Where a robot's wrist turns, a 1 mm gap stays open between the housing's mouth and the next link's lip. A rubber band, fixed on the lip at a diameter of 62 mm, reaches across the gap and needs something smooth to run on at the housing's side, at up to 360°/s. From the mouth's face inward, the housing is bored 60.02 mm, with a 0.4 mm chamfer, and screw heads begin at 4.5 mm. An output flange 56.96 mm across turns inside the bore and ends at 2.5 mm. The part stays with the housing, touches neither lip nor flange, and runs without added grease. Three wrists per robot make 7,500 a year.

PTFE runs dry against rubber, so I turn a thin ring from PTFE tube. Its brim, 62 mm across and 0.75 mm thick, lies on the housing's face and gives the band a running surface level with its own seat. To the turning lip 0.25 mm remains, and if the ring ever creeps out, that lip stops it.

A sleeve reaches 3.5 mm into the housing, 1 mm short of the screw heads. It is glued, because a press alone doesn't hold it. PTFE shrinks more than the aluminium housing, by about 0.006 mm a degree at this size, so 15 °C of cooling frees a sleeve that is 0.09 mm larger than the bore, and creep frees it sooner. At 59.96 mm across, the sleeve leaves 0.06 mm for epoxy; it is etched for bonding, with the brim's running surface masked, and glued in. A 0.4 mm chamfer starts it.

Glued in, the 57.3 mm bore keeps its size and leaves 0.17 mm all round the flange. It covers the flange's whole rim. Together with the brim this makes a narrow, bent way for dust that gets past the band. The sleeve's wall is 1.33 mm.

CAD program (build123d, mm):

```python
"""Wrist sliding ring."""

from build123d import *

WRIST_D, GEAR_D, SOCKET_D = 64, 60, 57  # the housing, the gear in its bore, and the next lip's socket for the flange
PILOT_PLAY = 0.04  # comes off a spigot, or a seat that is glued
LEAD_IN = 0.4
GAP = 1  # between a joint's housing and the lip that its flange carries
FLANGE_RIM = 2.5
BAND_SEAT = 1


def half_section(*corners):
    """A sketch to revolve, through corners (r, z). A third number chamfers that corner, or rounds it if negative."""
    with BuildSketch(Plane.XZ) as section:
        Polygon(*[corner[:2] for corner in corners], align=None)
        for r, z, size in (corner for corner in corners if len(corner) == 3):
            vertex = section.vertices().sort_by_distance((r, z, 0))[0]
            if size > 0:
                chamfer(vertex, size)
            else:
                fillet(vertex, -size)
    return section.sketch


# The sleeve is etched and glued into the housing; the brim's running surface is masked
bore, sleeve, brim = SOCKET_D / 2 + 0.15, (GEAR_D - PILOT_PLAY) / 2, WRIST_D / 2 - BAND_SEAT
with BuildPart() as part:
    revolve(half_section((bore, 0.25 - GAP), (brim, 0.25 - GAP), (brim, 0), (sleeve, 0), (sleeve, FLANGE_RIM + 1, LEAD_IN), (bore, FLANGE_RIM + 1)))

result = part.part
```
